A hand-cranked spindle drives a gate valve through a travelling nut. The spindle itself must not travel. This bearing guides it just below its collar and takes its downward thrust. Heights are measured down from the collar's lower face.
- Spindle: 12 mm plain journal, 10.5 mm long, under a 17.5 mm collar. Allow 0.2 mm end play.
- Aluminium housing: a shoulder at 1.7 mm, inside a 19 mm counterbore. Below it runs a 15 mm bore, 5.8 mm long, open at the bottom.
- The steel spindle's bronze nut, its thread 12.5 mm at the root, rises to 10.2 mm when the valve is fully open, and has to be stopped there.
- Thrust: up to 5.5 kN, from a full pull on the crank.
- 17 turns by hand for each stroke, and 50,000 cycles between services.
- It runs in air with high-temperature grease and is baked at 250 °C.
- Quantity: 600 a year.

Three jobs meet here: guiding the journal, carrying the collar and stopping the nut. One flanged bush does them all. It is turned from CuSn12, which runs well on greased steel and stands the 250 °C bake.

The 1.5 mm rim rests on the housing's shoulder and leaves the 0.2 mm end play. It matches the collar's 17.5 mm, so 5.5 kN spreads over π/4 × (17.5² - 12.1²) = 126 mm², or 44 MPa.

The barrel is 8.5 mm long, though the housing's bore is only 5.8 mm. The extra 2.7 mm stands out below as the nut's stop. When the nut lands, the bush is squeezed between nut and collar, so a hard pull there does not load the aluminium. Between its chamfer and the nut's 12.5 mm hole, the end face then sees about 134 MPa.

The barrel is 0.04 mm over its hole for a press fit, and a 0.3 mm chamfer leads it in. The bore is 12.1 mm. Seat and bore are turned in one chucking, so they run true to each other.

CAD program (build123d, mm):

```python
"""Spindle bush, upright. Z = 0 is the rim's underside, on the housing's shoulder, 1.7 below the collar's lower face."""

from build123d import *

TIGHT = 0.04
THREAD_D = 12
COLLAR_D = 17.5
LINER_D, LINER_L, LINER_RIM = 15, 8.5, 1.5
UP, DOWN = (Align.CENTER, Align.CENTER, Align.MIN), (Align.CENTER, Align.CENTER, Align.MAX)

with BuildPart() as bush:
    Cylinder((LINER_D + TIGHT) / 2, LINER_L, align=DOWN)
    chamfer(bush.edges().sort_by(Axis.Z)[0], 0.3)
    Cylinder(COLLAR_D / 2, LINER_RIM, align=UP)
    Hole((THREAD_D + 0.1) / 2)

result = bush.part
```
